This hood closes the top and both sides of a wire feeder riding on a robot's elbow. Heights are from the shelf, lengths from the outer face of the rear wall.

The front and rear walls already exist. They stand 198 mm apart over their outer faces, are 165 mm wide over their side tabs and 209 mm high, with rounded top corners of 12.5 mm. Each side has M3 nuts in the tabs, 107 mm up, 15 and 183 mm along. Inside is an 80 W motor that needs air, while spatter and grinding dust fall from above.

On the near side the robot's lower arm sweeps past, 14 mm from the hood's flat side. Users lift the hood off to thread wire. 400 a year.

Users lift it often, so the hood is one light U of 1.5 mm DC01 that drops over the walls and is held by four M3 screws. It is 168 mm wide, 198 mm long and 210.5 mm high, starting 0.5 mm above the shelf. Its two top corners are rolled to 14 mm outside, to follow the walls.

Air passes through louvres that open downward, so falling spatter runs off them. Each is 48 by 12 mm and stands 5 mm out, which leaves 9 mm to the passing arm. There are two banks of four on the near side and one on the far side, where an upright slot of 72 by 11 mm takes the place of the second bank.

A turret press punches the holes and forms the louvres in the flat blank with standard tools, before the bends. That suits 400 a year without a dedicated die.

The model, in build123d:

```python
"""Feeder hood. The origin lies on the elbow's axis, midway across the hood: the shelf's top is at z = 125, the rear wall's outer face at x = -282, and the near side looks toward -y."""

import math
from build123d import *

CLEAR = {3: 3.4, 4: 4.5, 5: 5.5, 6: 6.6, 8: 9, 10: 11}
WAYS = {"+X": (1, 0, 0), "-X": (-1, 0, 0), "+Y": (0, 1, 0), "-Y": (0, -1, 0), "+Z": (0, 0, 1), "-Z": (0, 0, -1)}


def point(up, level, spot=(0, 0)):
    u, v = spot[:2]
    return {"X": (level, u, v), "Y": (u, level, v), "Z": (u, v, level)}[up[1]]


def on(up, level, spot=(0, 0)):
    """The place at a spot on a face, with z along the way the face looks. A spot's third number turns it."""
    return Location(Plane(point(up, level, spot), x_dir=point(up, 0, polar(1, spot[2] if len(spot) > 2 else 0)), z_dir=WAYS[up]))


def polar(r, angle, centre=(0, 0)):
    return centre[0] + r * math.cos(math.radians(angle)), centre[1] + r * math.sin(math.radians(angle))


def grid(us, vs):
    return [(u, v) for u in us for v in vs]


def figure(corners):
    """A flat outline through (u, v) or (u, v, corner radius)."""
    with BuildSketch() as sketch:
        with BuildLine():
            Polyline([c[:2] for c in corners], close=True)
        make_face()
        for c in corners:
            if len(c) > 2:
                fillet(sketch.vertices().sort_by_distance((c[0], c[1], 0))[0], c[2])
    face = sketch.sketch.face()
    return face if face.normal_at().Z > 0 else -face


def prism(corners, up, level, height, draft=0):
    """An outline on a face, extruded the way the face looks."""
    side = {"X": Plane.YZ, "Y": Plane.XZ, "Z": Plane.XY}[up[1]]
    face = Pos(point(up, level)) * (side * figure(corners))
    with BuildPart() as part:
        extrude(face if face.normal_at().dot(Vector(WAYS[up])) > 0 else -face, amount=height, taper=draft)
    return part.part


SHELF_TOP = 125
FEEDER_X, FEEDER_HALF, FEEDER_TOP, FEEDER_T, FEEDER_CORNER = (-282, -84), 84, 336, 1.5, 14
FEEDER_SCREW_SPOTS = grid((FEEDER_X[0] + 15, FEEDER_X[1] - 15), [232])
LOUVRE_SIZE, LOUVRE_SPOTS = (48, 12, 5), grid((-229, -139), (201, 223, 245, 267))
HOOD_SLOT, HOOD_SLOT_AT = (72, 11), (-127, 222)  # on the far side, in place of the front louvres
LOUVRES = [(x, side * FEEDER_HALF, z) for side in (-1, 1) for x, z in LOUVRE_SPOTS if side < 0 or x == LOUVRE_SPOTS[0][0]]


def circle_holes(up, level, spots, d, depth):
    return [on(up, level, s) * Pos(0, 0, -depth) * Solid.make_cylinder(d / 2, depth) for s in spots]


def channel(u0, u1, web, tips, t, r):
    """The section of a U: outside from u0 to u1, its web's outside at web and its legs' ends at tips."""
    s = math.copysign(t, tips - web)
    return [(u0, tips), (u0, web, r + t), (u1, web, r + t), (u1, tips), (u1 - t, tips), (u1 - t, web + s, r), (u0 + t, web + s, r), (u0 + t, tips)]


def louvre():
    """The outside of a louvre that stands on z = 0 and is open toward -y."""
    length, width, height = LOUVRE_SIZE
    with BuildPart() as hood:
        add(prism([(-length / 2, -FEEDER_T), (length / 2, -FEEDER_T), (length / 2, 0), (length / 2 - height, height), (height - length / 2, height), (-length / 2, 0)], "+Y", -width / 2, width))
        add(prism([(-width / 2, height), (width / 2, 0), (width / 2, height)], "+X", -length, 2 * length), mode=Mode.SUBTRACT)
    return hood.part


def hood_shell():
    return prism(channel(-FEEDER_HALF, FEEDER_HALF, FEEDER_TOP, SHELF_TOP + 0.5, FEEDER_T, FEEDER_CORNER - FEEDER_T), "+X", FEEDER_X[0], FEEDER_X[1] - FEEDER_X[0])


places = [Location(Plane((x, y, z), x_dir=(-y, 0, 0), z_dir=(0, y, 0))) for x, y, z in LOUVRES]
with BuildPart() as hood:
    add(hood_shell())
    add([place * louvre() for place in places])
    add([place * Pos(0, 0, -FEEDER_T) * louvre() for place in places], mode=Mode.SUBTRACT)
    add(circle_holes("+Y", FEEDER_HALF, FEEDER_SCREW_SPOTS, CLEAR[3], 2 * FEEDER_HALF), mode=Mode.SUBTRACT)
    with BuildSketch(Plane(on("+Y", FEEDER_HALF, HOOD_SLOT_AT))):
        SlotOverall(*HOOD_SLOT, rotation=90)
    extrude(amount=-FEEDER_T, mode=Mode.SUBTRACT)

result = hood.part
```
